A cover for the place where the power lead enters a servo motor.
- Datum: the motor's flat top, and the line through two M3 threads 23 apart, 3.6 mm of screw in the metal.
- Seat: 32 wide; machined from 7.5 ahead of the line to 17.5 behind. Farther forward the surface is rough.
- Gasket: 0.8 thick, to be held at 0.6.
- Phase plug: its pull tab, 6.4 wide, stands 9.6 high, 4 to 5.3 behind the line. The cap must keep it from backing out.
- Earth screw: 9 behind, 5.2 to one side, 3.8 high.
- Lead: 6.2, leaving forward, axis 4.7 above the top. Its soft grommet is 8 wide with a square collar 11 wide, 9.3 high and 5.6 long.
- A 50 N pull on the lead; 200 V inside; splashes; 72 °C.
- At most 15 above the top. 12,000 a year.

Live terminals and a warm casing call for a flame-rated plastic. I mould the cap in PBT-GF30 V0 with 1.6 mm walls, parted on the gasket face.

It is 30 mm long, 31 mm wide and 11 mm high, or 11.6 mm on its gasket. The roof's inside then lies 0.4 mm above the plug's tab and keeps the plug home. The hood slopes down from there to a flat base, where the screws sit in 6 mm counterbores.

The lead lies in arches open at the bottom, so the cap simply goes down over the grommet and the core draws straight out. The arches are 7.7 mm wide and squeeze the 8 mm grommet. Its collar is caught between the front wall and a cross wall, which take the pull.

That cross wall stands just behind the front edge of the machined seat, so the sealed room lies wholly on good metal. Round feet 0.6 mm high at the screws set the gasket's height.

The model, in FreeCAD:

```python
"""Power cap. x runs rearward from its front edge, and the line through the screws is at x = 15; z = 0 is the gasket face, 0.6 above the motor's top."""

import math
import FreeCAD as App
import Part
from FreeCAD import Vector

GASKET_GAP = 0.6
DRAFT = 1
M3_HOLE = 3.4
PAD_W = 32  # seat of a cable cap
CAP_WALL = 1.6
POWER_CAP_L = 30
POWER_CAP_H = 11
POWER_BASE_HALF, POWER_BASE_H = 15.5, 4.5
POWER_BASE_FRONT, POWER_BASE_REAR = (2.5, 3), (4.5, 9)  # cut corners: along, across
HOOD_RIDGE, HOOD_FOOT, HOOD_TAIL = (25, 7), (23.5, 12), (29.7, 6.3)  # where its rear facets meet: along, half width
POWER_SCREW_AT, POWER_SINK_D = (15, 11.5), 6
POWER_SCREW_SEAT, POWER_FOOT_D = 1.8, 5.5
CABLE_H = 4.1
GROMMET_W = 8
GROMMET_SQUEEZE = 0.15
POWER_WALL = (7.6, 9.6)


def mirrored(points):
    """A corner list below the x axis, and its image above."""
    return [*points, *[(x, -y, r) for x, y, r in reversed(points)]]


def rounded(corners, z=0, shrink=0):
    """A wire at height z from corners (x, y, radius), moved inward by shrink."""
    arcs = []
    for i, (x, y, radius) in enumerate(corners):
        corner = Vector(x, y, 0)
        back = (Vector(*corners[i - 1][:2], 0) - corner).normalize()
        ahead = (Vector(*corners[(i + 1) % len(corners)][:2], 0) - corner).normalize()
        inward = (back + ahead).normalize()
        half = back.getAngle(ahead) / 2
        centre = corner + inward * (radius / math.sin(half))
        reach = radius / math.tan(half)
        spots = (corner + back * reach, centre - inward * radius, corner + ahead * reach)
        scale = (radius - shrink) / radius
        arcs.append([centre + (s - centre) * scale + Vector(0, 0, z) for s in spots])
    edges = []
    for i, arc in enumerate(arcs):
        edges.append(Part.Arc(*arc).toShape())
        edges.append(Part.LineSegment(arc[2], arcs[(i + 1) % len(arcs)][0]).toShape())
    return Part.Wire(edges)


def pin(at, d, z0, z1, draft):
    """A drafted pin or boss, d across at z0; a positive draft narrows it toward z1."""
    end = d / 2 - (z1 - z0) * math.tan(math.radians(draft))
    return Part.makeCone(d / 2, end, z1 - z0, Vector(*at, z0))


def power_base_corners(inset=0):
    (front_x, front_y), (rear_x, rear_y), w = POWER_BASE_FRONT, POWER_BASE_REAR, POWER_BASE_HALF
    return mirrored([(inset, front_y - w + inset / 3, 0.5), (front_x + inset / 2, inset - w, 0.5),
                     (POWER_CAP_L - rear_x - 0.6 * inset, inset - w, 2), (POWER_CAP_L - inset, rear_y - w + inset / 4, 0.5)])


def both_sides(point):
    return [(point[0], -point[1]), point]


def arch(width, start, end):
    """The room of a grommet's seat, along the cable from start to end."""
    r = width / 2
    foot_a, top_a = Vector(start, -r, 0), Vector(start, -r, CABLE_H)
    foot_b, top_b = Vector(start, r, 0), Vector(start, r, CABLE_H)
    outline = Part.Wire([
        Part.LineSegment(foot_a, top_a).toShape(),
        Part.Arc(top_a, Vector(start, 0, CABLE_H + r), top_b).toShape(),
        Part.LineSegment(top_b, foot_b).toShape(),
        Part.LineSegment(foot_b, foot_a).toShape(),
    ])
    return Part.Face(outline).extrude(Vector(end - start, 0, 0))


def facet(a, b, c, inset):
    """The space above the plane through three points, with the plane moved inward by inset."""
    a, b, c = Vector(*a), Vector(*b), Vector(*c)
    normal = (b - a).cross(c - a).normalize()
    normal = normal * math.copysign(1, normal.z)
    place = App.Placement(a - normal * inset, App.Rotation(Vector(0, 0, 1), normal))
    return Part.makeBox(200, 200, 100, Vector(-100, -100, 0)).transformed(place.toMatrix())


def cross_wall(start, end):
    spread = POWER_CAP_H * math.tan(math.radians(0.5))
    outline = Part.makePolygon([
        Vector(start, -PAD_W, 0), Vector(end, -PAD_W, 0),
        Vector(end + spread, -PAD_W, POWER_CAP_H), Vector(start - spread, -PAD_W, POWER_CAP_H),
        Vector(start, -PAD_W, 0),
    ])
    return Part.Face(outline).extrude(Vector(0, 2 * PAD_W, 0))


def power_cap_body(inset):
    """A faceted hood on a flat base."""
    ridge, foot, tail = (*HOOD_RIDGE, POWER_CAP_H), (*HOOD_FOOT, POWER_BASE_H), (*HOOD_TAIL, POWER_BASE_H)
    corners, height = power_base_corners(inset), POWER_CAP_H - inset
    body = Part.makeLoft([rounded(corners), rounded(corners, height, height * math.tan(math.radians(DRAFT)))], True, True)
    facets = [facet(ridge, tail, (tail[0], 0, tail[2]), inset)]
    for side in (-1, 1):
        for points in ((ridge, foot, (0, *foot[1:])), (ridge, foot, tail)):
            facets.append(facet(*[(x, side * y, z) for x, y, z in points], inset))
    # the facets shape only what stands above the base
    above_base = Part.makeBox(200, 200, 50, Vector(-100, -100, POWER_BASE_H - inset))
    for space in facets:
        body = body.cut(space.common(above_base))
    return body.removeSplitter()


def power_cap_room():
    core = power_cap_body(CAP_WALL)
    for at in both_sides(POWER_SCREW_AT):
        core = core.cut(pin(at, POWER_SINK_D + 2 * CAP_WALL, 0, POWER_CAP_H, -DRAFT))
    core = core.cut(cross_wall(*POWER_WALL))
    core = core.fuse(arch(GROMMET_W - 2 * GROMMET_SQUEEZE, -1, POWER_WALL[1] + 0.5))
    return core.removeSplitter()


cap = power_cap_body(0).cut(power_cap_room())
for x, y in both_sides(POWER_SCREW_AT):
    # the foot limits the gasket's squeeze
    cap = cap.fuse(Part.makeCylinder(POWER_FOOT_D / 2, GASKET_GAP, Vector(x, y, -GASKET_GAP)))
    cap = cap.cut(pin((x, y), POWER_SINK_D, POWER_SCREW_SEAT, POWER_CAP_H, -DRAFT))
    cap = cap.cut(Part.makeCylinder(M3_HOLE / 2, POWER_SCREW_SEAT + 2, Vector(x, y, -1)))

result = cap.removeSplitter()
Part.show(result)
```
